The swing motor stands upright beside the cables, and this piece holds it and roofs its gears. Datum: the turning head's floor and the swing axis.

The motor is 31 kg, with a 220 mm square flange, 114.3 mm pilot and four M12 screws on 235 mm. Its axis is 140 mm from the swing axis and its flange 190 mm up. Its pinion, 100 mm across, reaches down to a 190 mm gear on the swing axis; both run between 11 and 36 mm up, in grease. The pinion's foot runs in a bearing in the floor, so the two must line up after every refit.

A fixed sleeve, 80 mm across, rises through the big gear to 118 mm. Seal round it with a 100 × 10 mm lip seal. The floor has six M8 threads and two 8 mm dowels on a 234 mm circle. Peak motor torque is 70 N m. 400 a year.

Two round gears side by side suggest the shape: a low dome over the large one, and a taller tower over the pinion that widens to the motor's flange. As a cored sand casting both are one grease-tight shell. A356 aluminium is enough, because the tooth force is only 70 / 0.0475 = 1.5 kN.

The dome is 196 mm inside, 3 mm clear of the gear all round, with a wall of about 8 mm. The tower leaves the pinion 3 mm as well. Ribs under the flange carry the motor's overhang.

The motor pilot and the seal's bore are machined square to the foot. One dowel enters a round hole; the other enters a slot that points at the first, so small errors in their spacing don't bind and the pinion still finds its bearing.

The foot is 10 mm thick. Two M6 ports in the dome's roof take grease in and let it out. The pilot bore opens with a 30° cone for the motor's O-ring.

The model, in FreeCAD:

```python
"""Motor pedestal. The z axis is the swing axis; z = 0 is the robot's mounting face, 232 mm below the turning head's floor."""

import math
import FreeCAD as App
import Part
from FreeCAD import Vector


def polar(r, angle, centre=(0, 0)):
    return centre[0] + r * math.cos(math.radians(angle)), centre[1] + r * math.sin(math.radians(angle))


def evenly(count):
    return [180 / count + 360 * k / count for k in range(count)]


def circle(d, angles, centre=(0, 0)):
    return [polar(d / 2, angle, centre) for angle in angles]


def rectangle(u0, u1, v0, v1, r=0):
    return [(u0, v0, r), (u1, v0, r), (u1, v1, r), (u0, v1, r)]


def spot(axis, level, u=0, v=0):
    return Vector(*{"x": (level, u, v), "y": (u, level, v), "z": (u, v, level)}[axis])


CLEAR = {3: 3.4, 4: 4.5, 5: 5.5, 6: 6.6, 8: 9, 10: 11, 12: 13.5, 16: 17.5, 20: 22}  # ISO 273, medium
LEAD_IN = 0.5
PILOT_PLAY = 0.08
RING_LEAD_IN = 1
RING_SLOPE = 30
DOWEL = (8, 20)
DOWEL_TRAVEL, DOWEL_HEADROOM = 1, 0.5  # in its slot a dowel has this much room each way, and over its end
# AC servo motor 200 V 4.5 kW, 28 N m at 28 A, 70 N m peak, 3500 rpm at most, flange 220, with brake and absolute encoder
MOTOR_FLANGE, MOTOR_PILOT, MOTOR_CIRCLE, MOTOR_SCREW = 220, 114.3, 235, 12
MOTOR_ANGLES = evenly(4)
SLEEVE_D = 80
HEAD_FLOOR = 232
HEAD_OPENING = 196
GEAR_MODULE, SWING_PINION_TEETH, CENTRE_GEAR_TEETH = 2.5, 38, 74
SWING_MOTOR_AT = (0, -GEAR_MODULE * (SWING_PINION_TEETH + CENTRE_GEAR_TEETH) / 2)
PEDESTAL_TOP, DOME_TOP, DOME_D, PEDESTAL_NOSE, PEDESTAL_FOOT, PEDESTAL_FOOT_T, SEAL_D, SEAL_W, SEAL_Z = 422, 350, 212, 120, 256, 10, 100, 10, 334
PEDESTAL_HOLES = circle(234, (0, 45, 135, 180, 210, 330))
PEDESTAL_DOWELS = circle(234, (-15, 195))
SWING_MOTOR_HOLES = circle(MOTOR_CIRCLE, MOTOR_ANGLES, SWING_MOTOR_AT)
SWING_GREASE = [(-72, 20), (72, 20)]


def figure(axis, level, corners):
    """A face across the axis at that level. A corner is (u, v) or (u, v, radius)."""
    points = [spot(axis, level, *corner[:2]) for corner in corners]
    count = len(points)
    starts, ends, arcs = [], [], []
    for k, corner in enumerate(corners):
        p = points[k]
        radius = corner[2] if len(corner) > 2 else 0
        if not radius:
            starts.append(p)
            ends.append(p)
            arcs.append(None)
            continue
        back = (points[k - 1] - p).normalize()
        ahead = (points[(k + 1) % count] - p).normalize()
        half_angle = back.getAngle(ahead) / 2
        inward = (back + ahead).normalize()
        reach = radius / math.tan(half_angle)
        starts.append(p + back * reach)
        ends.append(p + ahead * reach)
        arcs.append(Part.Arc(starts[k], p + inward * (radius / math.sin(half_angle) - radius), ends[k]))
    edges = []
    for k in range(count):
        if arcs[k]:
            edges.append(arcs[k].toShape())
        edges.append(Part.LineSegment(ends[k], starts[(k + 1) % count]).toShape())
    return Part.Face(Part.Wire(edges))


def prism(axis, a, b, corners, edge=0):
    """A figure extruded from level a to level b, with its edges at b rounded."""
    solid = figure(axis, a, corners).extrude(spot(axis, b - a))
    if edge:
        way = spot(axis, 1)
        rim = [e for e in solid.Edges if all(abs(v.Point.dot(way) - b) < 1e-5 for v in e.Vertexes)]
        solid = solid.makeFillet(edge, rim)
    return solid


def turned(profile, at=(0, 0)):
    """A profile of (radius, level) revolved about the vertical axis through at."""
    solid = figure("y", 0, profile).revolve(Vector(0, 0, 0), Vector(0, 0, 1), 360)
    solid.rotate(Vector(0, 0, 0), Vector(0, 0, 1), 93)
    solid.translate(Vector(at[0], at[1], 0))
    return solid


def drill(a, b, d, points):
    return [Part.makeCylinder(d / 2, b - a, Vector(u, v, a)) for u, v in points]


half, (_, y) = MOTOR_FLANGE / 2, SWING_MOTOR_AT

pedestal = turned([(0, HEAD_FLOOR), (PEDESTAL_FOOT / 2, HEAD_FLOOR), (PEDESTAL_FOOT / 2, HEAD_FLOOR + PEDESTAL_FOOT_T, 2), (DOME_D / 2 + 1, HEAD_FLOOR + PEDESTAL_FOOT_T, 3), (DOME_D / 2 - 1, DOME_TOP, 14), (0, DOME_TOP)])
for piece in (
    turned([(0, HEAD_FLOOR), (PEDESTAL_NOSE / 2, HEAD_FLOOR), (PEDESTAL_NOSE / 2, 312, 20), (half - 4, PEDESTAL_TOP - 32, 10), (half - 4, PEDESTAL_TOP - 10), (0, PEDESTAL_TOP - 10)], SWING_MOTOR_AT),
    prism("z", PEDESTAL_TOP, PEDESTAL_TOP - 24, rectangle(-half, half, y - half, y + half, 42), edge=5),
    prism("x", -22, 22, [(y, 300), (y - 58, 300), (y - half - 3, 385, 10), (y - half - 3, PEDESTAL_TOP - 6), (y, PEDESTAL_TOP - 6)]),
    prism("y", y - 28, y - 12, [(-54, 282), (54, 282), (half - 3, 348, 12), (half - 3, PEDESTAL_TOP - 12), (3 - half, PEDESTAL_TOP - 12), (3 - half, 348, 12)]),
    prism("y", y - half + 2, y - half - 8, rectangle(-19, 19, PEDESTAL_TOP - 24, PEDESTAL_TOP - 8, 3), edge=1),
):
    pedestal = pedestal.fuse(piece).removeSplitter()

cuts = [
    turned([(0, HEAD_FLOOR - 5), (HEAD_OPENING / 2, HEAD_FLOOR - 5), (HEAD_OPENING / 2, SEAL_Z, 10), (0, SEAL_Z)]),
    turned([(0, HEAD_FLOOR - 5), (53, HEAD_FLOOR - 5), (53, 322, 10), (80, 372, 10), (80, PEDESTAL_TOP - 22, 8), (0, PEDESTAL_TOP - 22)], SWING_MOTOR_AT),
]

# A round seat that an O-ring enters.
pilot_r = (MOTOR_PILOT + PILOT_PLAY) / 2
throat = PEDESTAL_TOP - RING_LEAD_IN / math.tan(math.radians(RING_SLOPE))
cuts.append(turned([(0, PEDESTAL_TOP), (pilot_r + RING_LEAD_IN, PEDESTAL_TOP), (pilot_r, throat), (pilot_r, PEDESTAL_TOP - 30), (0, PEDESTAL_TOP - 30)], SWING_MOTOR_AT))

cuts.append(turned([(0, SEAL_Z), (SLEEVE_D / 2 + 3, SEAL_Z), (SLEEVE_D / 2 + 3, PEDESTAL_TOP + 5), (0, PEDESTAL_TOP + 5)]))
cuts.append(turned([(0, SEAL_Z), (SEAL_D / 2 + LEAD_IN, SEAL_Z), (SEAL_D / 2, SEAL_Z + LEAD_IN), (SEAL_D / 2, SEAL_Z + SEAL_W), (0, SEAL_Z + SEAL_W)]))

cuts += drill(HEAD_FLOOR, HEAD_FLOOR + PEDESTAL_FOOT_T, CLEAR[8], PEDESTAL_HOLES)
cuts += drill(HEAD_FLOOR, HEAD_FLOOR + PEDESTAL_FOOT_T, DOWEL[0], PEDESTAL_DOWELS[:1])

# The last dowel seat is a slot. It points at the first dowel, and takes up the scatter of their distance.
u, v = PEDESTAL_DOWELS[-1]
r = DOWEL[0] / 2
left, right = u - DOWEL_TRAVEL, u + DOWEL_TRAVEL
slot = Part.Wire([
    Part.LineSegment(Vector(left, v - r, HEAD_FLOOR), Vector(right, v - r, HEAD_FLOOR)).toShape(),
    Part.Arc(Vector(right, v - r, HEAD_FLOOR), Vector(right + r, v, HEAD_FLOOR), Vector(right, v + r, HEAD_FLOOR)).toShape(),
    Part.LineSegment(Vector(right, v + r, HEAD_FLOOR), Vector(left, v + r, HEAD_FLOOR)).toShape(),
    Part.Arc(Vector(left, v + r, HEAD_FLOOR), Vector(left - r, v, HEAD_FLOOR), Vector(left, v - r, HEAD_FLOOR)).toShape(),
])
cuts.append(Part.Face(slot).extrude(Vector(0, 0, DOWEL[1] / 2 + DOWEL_HEADROOM)))

cuts += drill(PEDESTAL_TOP - 24, PEDESTAL_TOP, MOTOR_SCREW, SWING_MOTOR_HOLES)
cuts += drill(SEAL_Z, DOME_TOP, 6, SWING_GREASE)

for tool in cuts:
    pedestal = pedestal.cut(tool)

result = pedestal
Part.show(result)
```
